Our towed survey boat must accept an existing rigid towing bridle. Design the lug that holds one of its two arms.

Take the arm's pivot as datum, x forward, z up. The arm swings on a 1/4-20 screw. A 3/16 in (4.76 mm) pin locks it through one of four holes at 28 mm radius, at 5, 25, 45 and 65 degrees above forward.

The lug stands on a 2.5 mm 5052 aluminium flange whose top is 11 mm below the pivot. That flange is flat from 14 mm behind the pivot to 41 mm ahead of it, and it ends 11 mm outboard of the lug's mid-plane. The arm may pull with 150 N. River and salt water; 600 a year, without special dies.

The lug joins an aluminium flange for good, so I make it of the same 5052 and weld it on; the two are then anodised together. A flat plate does the job, laser-cut with no die.

Thickness is set by the pivot, which screws straight into the plate: 5 mm gives nearly four turns of 1/4-20. The 150 N pull bears on it with only 150 / (6.35 × 5) = 5 MPa.

The outline is 48 mm long and 44 mm high, with a 24 mm radius on top. It begins 10 mm behind the pivot and ends 38 mm ahead, inside the flat of the flange. The round top leaves at least 4.9 mm of metal outside every locking hole, and there is 4.7 mm between neighbouring holes. All five holes are drilled in a jig, as pins and thread need truer holes than the laser leaves.

The model, in OpenSCAD:

```openscad
// Bridle bracket.
//
// Drawn flat: x forward and y up from the middle of its foot, on top of the flange, with the thickness along z.
// The brief's datum, the pivot, is at x = -14, y = 11.

$fn = 96;

UNC_D = 6.35;
PIN_HOLE = 5;
BRACKET_R = 24;
BRACKET_H = 44;
BRACKET_T = 5;

// for the optional rigid bridle
BRIDLE_PIVOT = [-14, 11];
BRIDLE_ARC = 28;
BRIDLE_ANGLES = [5, 25, 45, 65];

module bracket_holes() {
    for (a = BRIDLE_ANGLES)
        translate(BRIDLE_PIVOT + BRIDLE_ARC * [cos(a), sin(a)])
            circle(d = PIN_HOLE);
}

module bracket() {
    linear_extrude(BRACKET_T)
        difference() {
            union() {
                translate([-BRACKET_R, 0])
                    square([2 * BRACKET_R, BRACKET_H - BRACKET_R]);
                translate([0, BRACKET_H - BRACKET_R])
                    circle(BRACKET_R);
            }
            translate([-BRACKET_R, -BRACKET_R])
                square([2 * BRACKET_R, BRACKET_R]);
            bracket_holes();
            translate(BRIDLE_PIVOT)
                circle(d = UNC_D);
        }
}

bracket();
```
